Design the foot and side of a removable hitch base, one for the left and one for the right: 2,000 a year. The foot slides in a track on the truck's deck.

Datum is the track's seat and the truck's centreline. The foot may lie between 345 and 400 mm out and be up to 8 mm thick. Locking pins of 12.7 mm pass through it 381 mm out, 228.6 mm fore and aft of the middle.

The upright inner face is 349.25 mm out. An end plate bolts to it with four 1/2 in bolts, 50.8 mm up, at 63.5 and 165.1 mm either side of the middle. Above each locking pin, a bracket 38.1 mm wide is welded to the outer face, from 38 to 114 mm up.

Each side takes 11.7 kN down and 14 kN fore and aft, from a point 167 mm up. Salt and rain are normal.

An angle gives the foot and the upright in one piece. I bend it from 6.35 mm S235 plate, under the track's 8 mm limit, with an inside radius of the same size.

The foot is 49 mm wide and ends 398.3 mm out, just inside the track. The upright is 101.6 mm high, so it backs the brackets over 63 mm of their height. A length of 558.8 mm leaves 50.8 mm beyond each locking pin.

The pin holes are 14 mm for 12.7 mm pins, which leaves room for the coat and for small errors between foot, bracket and track. Their edges stay 12 mm clear of the bend, so bending does not distort them. The bolt holes are 13.5 mm, which lets the rail settle flat before it is tightened.

Exposed corners are rounded to 9.5 mm. All holes are laser cut in the flat, and one bend finishes the shape.

CAD program (CadQuery, mm):

```python
"""Side rail."""

import cadquery as cq

IN = 25.4
PLATE, BEND_R, CORNER_R = IN / 4, IN / 4, 3 / 8 * IN
BODY_W = 27.5 * IN
RAIL_L, RAIL_H, FOOT_W = 22 * IN, 4 * IN, 49
BOLT_YS, BOLT_Z, BOLT_HOLE = [y * IN for y in (-6.5, -2.5, 2.5, 6.5)], 2 * IN, 13.5
LATCH_X, LATCH_Y, GUIDE_HOLE = 15 * IN - BODY_W / 2, 9 * IN, 14


def angle_rail(foot, height, length):
    """A plate bent at a right angle, with its heel at the origin."""
    return (
        cq.Workplane("XZ")
        .polyline([(0, 0), (foot, 0), (foot, PLATE), (PLATE, PLATE), (PLATE, height), (0, height)])
        .close()
        .extrude(length / 2, both=True)
        .edges("|Y")
        .edges(cq.selectors.NearestToPointSelector((PLATE, 0, PLATE)))
        .fillet(BEND_R)
        .edges("|Y")
        .edges(cq.selectors.NearestToPointSelector((0, 0, 0)))
        .fillet(BEND_R + PLATE)
    )


rail = angle_rail(FOOT_W, RAIL_H, RAIL_L)
rail = rail.edges("|X").edges(">Z").fillet(CORNER_R)
rail = rail.edges("|Z").edges(">X").fillet(CORNER_R)

bolt_holes = (
    cq.Workplane("YZ")
    .pushPoints([(y, BOLT_Z) for y in BOLT_YS])
    .circle(BOLT_HOLE / 2)
    .extrude(PLATE)
)
guide_holes = (
    cq.Workplane("XY")
    .pushPoints([(LATCH_X, -LATCH_Y), (LATCH_X, LATCH_Y)])
    .circle(GUIDE_HOLE / 2)
    .extrude(PLATE)
)

result = rail.cut(bolt_holes).cut(guide_holes)
```
